Above a drone's main plate this part carries the video system: from the middle of the plate's top face (x rearward, z up), a 28 g transmitter of 32.5 x 30.5 x 14.5 mm, centred at x 3, with R3 corners 1 mm higher than its belly, at least 1.5 mm free beneath and its long sides open; and an 8 g camera, 20 mm wide, with an M2 thread in each side, pivoting at x -32.4, z 4.3, its back 8.2 mm behind the pivot, set by hand from level to 30 degrees up. It stands on four rubber dampers at x -16.3 and 21.4, y ±11.8, with 2.9 mm bores, 4.5 mm tall when fitted, their tops at z 1.5, and grips two 4.4 mm rubber antenna mounts that rise rearward at 40 degrees through x 26.2, y ±7.8, z 15.1. Full throttle loads it with 1.2 N; 30,000 a year.

Light weight and legs that can flex point to PP, injection moulded with two slides for the camera cheeks.

The transmitter is pushed up from below against 1.5 mm straps. Four hooks wrap its corners, each with a 0.7 mm ledge and a lead-in, so it needs no screws. Between the hooks, nothing crosses its long sides.

The camera sits between cheeks 2.2 mm thick and 20 mm apart. Its screws squeeze them, and that friction holds the angle. A lug inside each cheek has two faces, one for the camera's back at level and one at 30 degrees.

Each foot sends a 2.9 mm spigot, 4.5 mm long, through its damper. A screw tightens on the spigot's end, so the rubber's squeeze doesn't depend on the screw's torque.

The antenna sockets have a 4.1 mm bore, 0.3 under the mounts. Each is a hood in front and a cradle behind, so the two mould halves meet inside it without another slide.

CAD program (CadQuery, mm):

```python
"""Bracket. The middle of the plate's top face is at x 0, y 0, z 33.5."""

import math
import cadquery as cq

DRAFT, LEAST_DRAFT, LEAD_IN = 1, 0.6, 0.3
PLATE_Z, PLATE_T = 32, 1.5
PLATE_TOP = PLATE_Z + PLATE_T
DAMPER_X = (-16.3, 21.4)
DAMPER_Y = 11.8
DAMPER_BORE = 2.9
DAMPER_H = 1.5
UNIT_X = 3
UNIT_L = 32.5
UNIT_W = 30.5
UNIT_H = 14.5
UNIT_R = 3
UNIT_BELLY = 1
HEIGHT, STRAP_T, RAIL_IN, RAIL_OUT = 51.5, 1.5, 10, 12.2
STRAP_Z, FOOT_Z = HEIGHT - STRAP_T, PLATE_TOP + DAMPER_H
LEDGE_Z = STRAP_Z - UNIT_H + UNIT_BELLY
SEAT_PLAY = 0.15
SEAT = UNIT_L / 2 + SEAT_PLAY
WAIST_IN, WAIST_OUT, WAIST_L, SHOULDER_L, WINDOW_L = 5.2, 7.3, 6, 12, 7.4
FRONT_BAR, REAR_BAR, FRONT_POST_X, CHEEK_X = (-19.6, -15), (22.3, 23.5), -16.6, -20.1
STRUT_T, STRUT_Z, KNEE_X, KNEE_R, NOSE_R = 1.9, 36.9, -23.2, 5, 2.7
FLARE_X, FLARE = -28, 1.4  # the lower strut widens into its foot by a straight taper
GUSSET_AT, GUSSET_T, GUSSET_OUT, GUSSET_Z = 1, 1.3, 15, (39.5, 43.5)
HOOK_L, HOOK_OUT, HOOK_KNEE, HOOK_ROOT, HOOK_FROM, HOOK_TOP = 2.6, 17.1, 0.9, 3.1, 0.4, 37.6  # a hook wraps each of the transmitter's corners
LEDGE_W, LEDGE_LAND, LEDGE_LEAD = 0.7, 0.2, 33  # its square ledge snaps under the corner, with a lead-in from below
BOSS_D, BOSS_TOP = 3.8, 40
SPIGOT_D, SPIGOT_Z = DAMPER_BORE, PLATE_Z - DAMPER_H  # each foot reaches through its damper, and the screw is tightened on its end
PILOT_D = 1.1
PILOT_L = 8.4
REAR_WINDOW_W, REAR_WINDOW_TOP = 8.4, 49.5
STRAP_BEND_R, STRAP_EDGE_R = 1.5, 0.4
POST_END = HEIGHT - STRAP_EDGE_R
ANTENNA_AT = (26.2, 7.8, 48.6)
ANTENNA_RAKE = 40
ANTENNA_SEAT = 5.4
HOLDER_D, HOLDER_FRONT, HOLDER_BORE = 6.4, 20.6, 4.1
PIVOT = (-32.4, 0, 37.8)
TILT_MOST = 30
CAMERA_BACK = 8.2
STOP_L, STOP_W, STOP_DROP = 3.6, 1.6, 4.2  # a lug inside each cheek ends the tilt
PIVOT_HOLE = 2.2
PIVOT_SINK_D = 3.8
PIVOT_SINK = 0.7
sin, cos, tan = (lambda a, f=f: f(math.radians(a)) for f in (math.sin, math.cos, math.tan))


def both_sides(half):
    """A half outline on +y, closed by its mirror image."""
    return [*half, *[(x, -y) for x, y in reversed(half)]]


def turned(points):
    """A solid of revolution about z, from (radius, height) corners."""
    return cq.Workplane("XZ").polyline(points).close().revolve(360, (0, 0, 0), (0, 1, 0))


def lofted(sections):
    """A straight-sided solid through (height, corners) sections."""
    wires = [cq.Wire.makePolygon([cq.Vector(x, y, z) for x, y in points], close=True) for z, points in sections]
    return cq.Workplane(obj=cq.Solid.makeLoft(wires, True))


CORNER_AT = (UNIT_L / 2 - UNIT_R, UNIT_W / 2 - UNIT_R)
STOP_CREASE = PIVOT[2] - CAMERA_BACK * tan(TILT_MOST / 2)
ANTENNA_PLACE = cq.Plane(
    origin=ANTENNA_AT,
    xDir=(sin(ANTENNA_RAKE), 0, -cos(ANTENNA_RAKE)),
    normal=(cos(ANTENNA_RAKE), 0, sin(ANTENNA_RAKE)),
)


def bracket_reliefs():
    """Draft on the side frame's inner face: its posts open downward, its cheek upward."""
    return [
        cq.Workplane("YZ", origin=(start, 0, 0))
        .polyline([(RAIL_IN, low), (RAIL_IN + abs(high - low) * tan(LEAST_DRAFT), high), (RAIL_IN, high)])
        .close()
        .extrude(end - start)
        for low, high, start, end in (
            (STRAP_Z, FOOT_Z, CHEEK_X, UNIT_X - SEAT),
            (PIVOT[2] + NOSE_R, HEIGHT, CHEEK_X, PIVOT[0] - NOSE_R),
            (STRAP_Z, FOOT_Z, UNIT_X + SEAT, ANTENNA_AT[0]),
        )
    ]


def holder_parting(x):
    return x, ANTENNA_AT[2] - 0.1 + (x - ANTENNA_AT[0]) * tan(ANTENNA_RAKE)


def corner_hook():
    """Round the transmitter's rear right corner, about that corner's centre."""
    wall, ledge = UNIT_R + SEAT_PLAY, UNIT_R - LEDGE_W
    foot, root, out = (y - CORNER_AT[1] for y in (DAMPER_Y, GUSSET_OUT - 0.3, HOOK_OUT))
    mouth = ledge + (LEDGE_Z - LEDGE_LAND - FOOT_Z) * tan(LEDGE_LEAD)
    return (
        cq.Workplane("XY", origin=(0, 0, FOOT_Z))
        .polyline([(wall - HOOK_L, HOOK_FROM), (wall + 0.2, HOOK_FROM), (wall + 0.2, foot), (wall + HOOK_ROOT, foot),
                   (wall + HOOK_ROOT, root), (wall + HOOK_KNEE, out), (wall - HOOK_L, out)])
        .close()
        .extrude(HOOK_TOP - FOOT_Z)
        .edges("|Z").edges(">Y").edges(">X")
        .fillet(1.2)
        .cut(turned([(0, FOOT_Z), (mouth, FOOT_Z), (ledge, LEDGE_Z - LEDGE_LAND), (ledge, LEDGE_Z),
                     (wall, LEDGE_Z), (wall, HOOK_TOP), (0, HOOK_TOP)]))
    )


(px, _, pz), (_, crease) = PIVOT, holder_parting(REAR_BAR[1])
boss = (
    cq.Workplane("XY")
    .moveTo(-BOSS_D / 2, RAIL_IN - DAMPER_Y)
    .lineTo(BOSS_D / 2, RAIL_IN - DAMPER_Y)
    .lineTo(BOSS_D / 2, 0)
    .threePointArc((0, BOSS_D / 2), (-BOSS_D / 2, 0))
    .close()
    .extrude(BOSS_TOP - FOOT_Z, taper=DRAFT)
    .faces(">Z").edges("not <Y")
    .fillet(1.2)
)

# the +y side frame, with its posts and feet
slope = math.degrees(math.atan2(HEIGHT - pz, KNEE_X - px) - math.asin(NOSE_R / math.hypot(HEIGHT - pz, KNEE_X - px)))
brow = (px - NOSE_R * sin(slope), pz + NOSE_R * cos(slope))
knee = brow[0] + (HEIGHT - brow[1]) / tan(slope)


def under(z):
    return knee + STRUT_T / sin(slope) - (HEIGHT - z) / tan(slope), z


window = (
    cq.Workplane("XZ", origin=(0, RAIL_OUT, 0))
    .polyline([under(STRUT_Z + STRUT_T), (FRONT_POST_X, STRUT_Z + STRUT_T), (FRONT_POST_X, STRAP_Z), under(STRAP_Z)])
    .close()
    .extrude(RAIL_OUT - RAIL_IN)
    .edges("|Y").edges(">Z").edges("<X").fillet(KNEE_R - STRUT_T)
    .edges("|Y").edges("<X").fillet(1.4)
    .edges("|Y").edges(">X").edges(">Z").fillet(1)
)
side = (
    cq.Workplane("XZ", origin=(0, RAIL_OUT, 0))
    .moveTo(UNIT_X - SEAT - (HEIGHT - FOOT_Z) * tan(LEAST_DRAFT), FOOT_Z)
    .lineTo(UNIT_X - SEAT, HEIGHT)
    .lineTo(knee, HEIGHT)
    .lineTo(*brow)
    .threePointArc((px, pz - NOSE_R), (px + math.sqrt(NOSE_R**2 - (pz - STRUT_Z) ** 2), STRUT_Z))
    .lineTo(FRONT_POST_X, STRUT_Z)
    .lineTo(FRONT_POST_X, FOOT_Z)
    .close()
    .extrude(RAIL_OUT - RAIL_IN)
    .edges("|Y").edges(">Z").edges("<X").fillet(KNEE_R)
    .cut(window)
    .faces(">Y").edges(">Z").fillet(STRAP_EDGE_R)  # on down the cheek and round its nose
)
flare = (
    cq.Workplane("XY", origin=(0, 0, STRUT_Z))
    .polyline([(FLARE_X, RAIL_OUT), (DAMPER_X[0], RAIL_OUT), (DAMPER_X[0], RAIL_OUT + FLARE)])
    .close()
    .extrude(STRUT_T)
)
side = side.union(flare)

sections = []
for z in (FOOT_Z, crease, POST_END):  # the rear post, drafted on every face
    lean, back = (POST_END - z) * tan(LEAST_DRAFT), REAR_BAR[1] + (HEIGHT - crease - abs(z - crease)) * tan(LEAST_DRAFT)
    sections.append((z, [(UNIT_X + SEAT + lean, RAIL_IN), (back, RAIL_IN), (back, RAIL_OUT + lean), (UNIT_X + SEAT + lean, RAIL_OUT + lean)]))
side = side.union(lofted(sections))
for x in DAMPER_X:
    side = side.union(boss.translate((x, DAMPER_Y, FOOT_Z)))
for relief in bracket_reliefs():
    side = side.cut(relief)

sections = []
for z, out in ((FOOT_Z, GUSSET_OUT), (GUSSET_Z[0], GUSSET_OUT), (GUSSET_Z[1], RAIL_OUT)):  # a gusset
    lean = (z - FOOT_Z) * tan(DRAFT)
    near, far = UNIT_X + SEAT + GUSSET_AT + lean, UNIT_X + SEAT + GUSSET_AT + GUSSET_T - lean
    sections.append((z, [(near, DAMPER_Y), (far, DAMPER_Y), (far, out - lean), (near, out - lean)]))
gusset = lofted(sections)
hook = corner_hook().translate((UNIT_X + CORNER_AT[0], CORNER_AT[1], 0))
for part in (gusset, hook):
    side = side.union(part).union(part.mirror("YZ", (UNIT_X, 0, 0)))

r, length, mouth = SPIGOT_D / 2, FOOT_Z - SPIGOT_Z, PILOT_D / 2 + PILOT_L * tan(LEAST_DRAFT)
spigot = turned([(0, 0), (r - 0.2, 0), (r - length * tan(LEAST_DRAFT), LEAD_IN), (r, length), (0, length)])
pilot = turned([(0, 0), (mouth + 0.1, 0), (mouth, LEAD_IN), (PILOT_D / 2, PILOT_L), (0, PILOT_L)])
for x in DAMPER_X:
    at = (x, DAMPER_Y, SPIGOT_Z)
    side = side.union(spigot.translate(at)).cut(pilot.translate(at))

near, far, top = px + CAMERA_BACK, px + CAMERA_BACK + STOP_L, STRUT_Z + STRUT_T  # the camera's back meets one face when level, the other when raised
stop = (
    cq.Workplane("XZ", origin=(0, RAIL_IN, 0))
    .polyline([(near, pz - STOP_DROP), (far, pz - STOP_DROP), (far, top),
               (near + (top - STOP_CREASE) * tan(TILT_MOST), top), (near, STOP_CREASE)])
    .close()
    .extrude(STOP_W)
)
side = (
    side.union(stop)
    .copyWorkplane(cq.Workplane("ZX", origin=(px, RAIL_OUT, pz)))
    .cboreHole(PIVOT_HOLE, PIVOT_SINK_D, PIVOT_SINK)
)

# an antenna's socket
ends = (  # its ends are drafted both ways
    cq.Workplane("XZ")
    .polyline([(x + end * abs(up) * tan(2 * DRAFT), z + end * up)
               for end, (x, z) in ((1, holder_parting(HOLDER_FRONT)), (-1, holder_parting(ANTENNA_AT[0])))
               for up in (-HOLDER_D, 0, HOLDER_D)])
    .close()
    .extrude(-RAIL_OUT)
)
holder = cq.Workplane(ANTENNA_PLACE).circle(HOLDER_D / 2).extrude(-3 * ANTENNA_SEAT).intersect(ends)

# the rear wall, with a window for the antenna leads
low, half = holder_parting(REAR_BAR[0])[1], REAR_WINDOW_W / 2
rear_window = (
    cq.Workplane("YZ")
    .polyline([(0, FOOT_Z), (0, REAR_WINDOW_TOP), (half - 0.8, REAR_WINDOW_TOP), (half, REAR_WINDOW_TOP - 0.8),
               (half + (REAR_WINDOW_TOP - FOOT_Z) * tan(LEAST_DRAFT), FOOT_Z)])
    .close()
    .extrude(ANTENNA_AT[0])
)
rear_wall = (
    cq.Workplane("XZ")
    .polyline([(REAR_BAR[0], HEIGHT), (REAR_BAR[0] - (HEIGHT - low) * tan(LEAST_DRAFT), low), (REAR_BAR[1], low),
               (REAR_BAR[1] + (HEIGHT - crease) * tan(LEAST_DRAFT), crease), (REAR_BAR[1], HEIGHT)])
    .close()
    .extrude(-RAIL_IN - 0.5)
    .cut(rear_window)
)
holder = holder.union(rear_wall)

for way in (1, -1):  # a hood ahead of the wall's rear face, a cradle behind it
    r, wide = HOLDER_BORE / 2, HOLDER_BORE / 2 + HOLDER_D * tan(DRAFT)
    reach = cq.Workplane("YZ", origin=(REAR_BAR[1], 0, 0)).rect(200, 200).extrude(-way * 50)
    bore = (
        cq.Workplane(ANTENNA_PLACE)
        .moveTo(0, -r)
        .threePointArc((-way * r, 0), (0, r))
        .lineTo(way * HOLDER_D, wide)
        .lineTo(way * HOLDER_D, -wide)
        .close()
        .extrude(3 * ANTENNA_SEAT, both=True)
        .intersect(reach)
    )
    holder = holder.cut(bore)

bend = (RAIL_OUT - RAIL_IN) * tan(20)
bracket = (
    cq.Workplane("XY", origin=(0, 0, STRAP_Z))
    .polyline(both_sides([(FRONT_BAR[0], RAIL_OUT), (UNIT_X - SHOULDER_L + bend, RAIL_OUT), (UNIT_X - WAIST_L + bend, WAIST_OUT),
                          (UNIT_X + WAIST_L - bend, WAIST_OUT), (UNIT_X + SHOULDER_L - bend, RAIL_OUT), (REAR_BAR[1], RAIL_OUT)]))
    .close()
    .extrude(STRAP_T)
)
for end, far in ((-1, FRONT_BAR[1]), (1, REAR_BAR[0])):
    bracket = bracket.cut(
        cq.Workplane("XY", origin=(0, 0, STRAP_Z))
        .polyline(both_sides([(far, RAIL_IN), (UNIT_X + end * SHOULDER_L, RAIL_IN), (UNIT_X + end * WAIST_L, WAIST_IN)]))
        .close()
        .extrude(STRAP_T)
    )
strap_window = (
    cq.Workplane("XY", origin=(UNIT_X, 0, STRAP_Z))
    .rect(WINDOW_L, 2 * WAIST_IN)
    .extrude(STRAP_T)
    .edges("|Z")
    .fillet(0.4)
)
bracket = (
    bracket.edges("|Z")
    .filter(lambda e: abs(e.Center().x - UNIT_X) < SHOULDER_L + 0.1 and abs(e.Center().y) > WAIST_IN + 0.1)
    .fillet(STRAP_BEND_R)
    .cut(strap_window)
    .faces(">Z").edges()
    .filter(lambda e: e.Center().x < REAR_BAR[0] - 0.1)
    .fillet(STRAP_EDGE_R)
)
for part in (side, holder):
    bracket = bracket.union(part).union(part.mirror("XZ"))
bevel = (  # the rear edge is bevelled, 40 degrees from level
    cq.Workplane("XZ")
    .polyline([(REAR_BAR[1] - 0.6, HEIGHT), (REAR_BAR[1] + 0.12, HEIGHT), (REAR_BAR[1] + 0.12, HEIGHT - 0.6)])
    .close()
    .extrude(GUSSET_OUT, both=True)
)

result = bracket.cut(bevel)
```
